Hair shears must close without a clack. Design the soft piece that ends the stroke.

It sits on a steel collar 4.3 mm across, whose flat top is the datum. From the collar rises a neck, 1.6 mm in diameter and 0.5 mm high, then a barb of 2.2 mm diameter up to 0.75 mm, which tapers back to 1.6 mm at 1.0 mm. The piece is pushed over this by hand and has to stay there. A rounded steel pad on the opposite ring comes to rest 1.7 mm above the datum when the blades overlap correctly, so contact should begin there. The user may squeeze with 30 N, thousands of times a day, with wet hands and disinfectant about. Yearly need is 5,000.

It needs a material that stretches over the barb and springs back, so I mould it in TPU. To pass the barb, the 1.6 mm bore stretches to 2.2 mm, about 38 percent, which the elastomer recovers from. The same stretch lets the moulding strip off a plain core, with no slides in the tool, only a stripper sleeve to push it off.

The inside copies neck and barb exactly. The outside is 4.1 mm across, just within the collar, and 1.7 mm high, so it meets the pad as the blades reach their overlap. That leaves 0.7 mm of TPU above the barb and about 0.9 mm beside it, fairly even walls for moulding.

The top edge is rounded to 1.4 mm. Contact starts on a small flat and spreads as the cap is pressed, which softens the stop. The mould parts at the flat face against the collar, where the gate mark is hidden.

The model, in CadQuery:

```python
"""Bumper cap."""

import cadquery as cq

PAD_Y = 1.2
BUMPER_AT = (70.0, 2.4)
COLLAR_H = 1.9
NECK_D, NECK_H, BARB_D, BARB_H = 1.6, 0.5, 2.2, 0.5  # the cap snaps over this
CAP_D, CAP_H, CAP_R = 4.1, BUMPER_AT[1] + PAD_Y - COLLAR_H, 1.4
BARB = [(NECK_D / 2, 0), (NECK_D / 2, NECK_H), (BARB_D / 2, NECK_H), (BARB_D / 2, NECK_H + BARB_H / 2),
        (NECK_D / 2, NECK_H + BARB_H), (0, NECK_H + BARB_H)]

cap = (
    cq.Workplane("XZ")
    .moveTo(CAP_D / 2, 0)
    .lineTo(CAP_D / 2, CAP_H - CAP_R)
    .tangentArcPoint((-CAP_R, CAP_R), relative=True)
    .lineTo(0, CAP_H)
    .polyline(BARB[::-1], includeCurrent=True)
    .close()
    .revolve(360, (0, 0, 0), (0, 1, 0))
)

result = cap
```
